We need a cover for the gap between a brake caliper's piston and its cylinder, to keep water and pad dust off the sliding surface. The pad and hot disc are close by, and brake fluid may reach it. 100,000 a year.

Datum: piston axis, y towards the pad, with the piston wound fully back.

- Cylinder mouth: a recess 54 mm in diameter from y 18 to the end face at y 30. At its bottom is an undercut 56.4 mm in diameter, from y 18 to 20.6.
- Piston: 42.8 mm in diameter. It has a groove 39.4 mm in diameter from y 30.5 to 33, and its face is at y 36, against the pad.

The piston moves out 24 mm as both pads wear down to their plates. It is fitted after the cover.

Only 5.6 mm of radius lies between piston and recess, yet the cover must stretch by 24 mm. A rolling fold does it: three nested walls, 0.8 mm thick, which unroll to about 28 mm of travel. Folded, they end near y 35.4, just behind the pad.

The material is EPDM, which tolerates brake fluid. It is compression moulded in its folded shape, so it lies relaxed with new pads, and stripped off the core.

The outer bead is 2.9 mm wide in a 2.6 mm undercut, squeezed by about 10%. It fills the radius down to the piston, so once the piston is in, the bead can't leave its undercut. No retaining ring is needed.

The inner bead has a 38 mm bore on the 39.4 mm groove, and is 2.9 mm wide in 2.5. It therefore grips both round the piston and along it.

The part in FreeCAD (millimetres):

```python
"""Piston boot, turned about Z, which is the brief's y. A rolling fold for 28 mm of travel. Both beads are squeezed by 10 to 14%, and the piston locks the outer one in its groove."""

import FreeCAD as App
import Part
from FreeCAD import Vector

RECESS_Y = 18
BEAD_D = 56.4
PISTON_BOOT_WALL, PISTON_BEAD = 0.8, [(19, 30.3), (22.5, 30.3), (22.5, 33.2, 1), (19, 33.2)]
HOUSING_BEAD = [(21.6, RECESS_Y), (BEAD_D / 2 + 0.3, RECESS_Y), (BEAD_D / 2 + 0.3, RECESS_Y + 2.9), (25, RECESS_Y + 2.9), (21.6, RECESS_Y + 2)]
PISTON_FOLDS = [(26.4, RECESS_Y + 2), (26.4, 35), (24.25, 35), (24.25, 22), (22.1, 22), (22.1, 31)]  # the middle of the wall


def outline(*corners):
    """A face in the XZ plane. A corner with a third number is square and rounded to that radius."""
    points = [Vector(c[0], 0, c[1]) for c in corners]
    count = len(points)
    starts, middles, ends = list(points), list(points), list(points)
    for i, corner in enumerate(corners):
        if len(corner) == 3:
            point, radius = points[i], corner[2]
            back = (points[i - 1] - point).normalize()
            ahead = (points[(i + 1) % count] - point).normalize()
            starts[i] = point + back * radius
            middles[i] = point + (back + ahead) * (radius * (1 - 0.5**0.5))
            ends[i] = point + ahead * radius
    edges = []
    for i, corner in enumerate(corners):
        if len(corner) == 3:
            edges.append(Part.Arc(starts[i], middles[i], ends[i]).toShape())
        edges.append(Part.LineSegment(ends[i], starts[(i + 1) % count]).toShape())
    return Part.Face(Part.Wire(edges))


def turned(corners):
    return outline(*corners).revolve(Vector(0, 0, 0), Vector(0, 0, 1), 360)


def folds(middle, wall):
    """A bellows, from the middle line of its wall."""

    def side(h):
        (ax, ay), (bx, by), (cx, cy), (dx, dy), (ex, ey), (fx, fy) = middle
        return [
            (ax + h, ay),
            (bx + h, by + h, wall + h),
            (cx - h, cy + h, wall + h),
            (dx - h, dy + h, wall - h),
            (ex + h, ey + h, wall - h),
            (fx + h, fy),
        ]

    return turned(side(wall / 2) + side(-wall / 2)[::-1])


result = folds(PISTON_FOLDS, PISTON_BOOT_WALL).fuse(turned(HOUSING_BEAD)).fuse(turned(PISTON_BEAD)).removeSplitter()
Part.show(result)
```
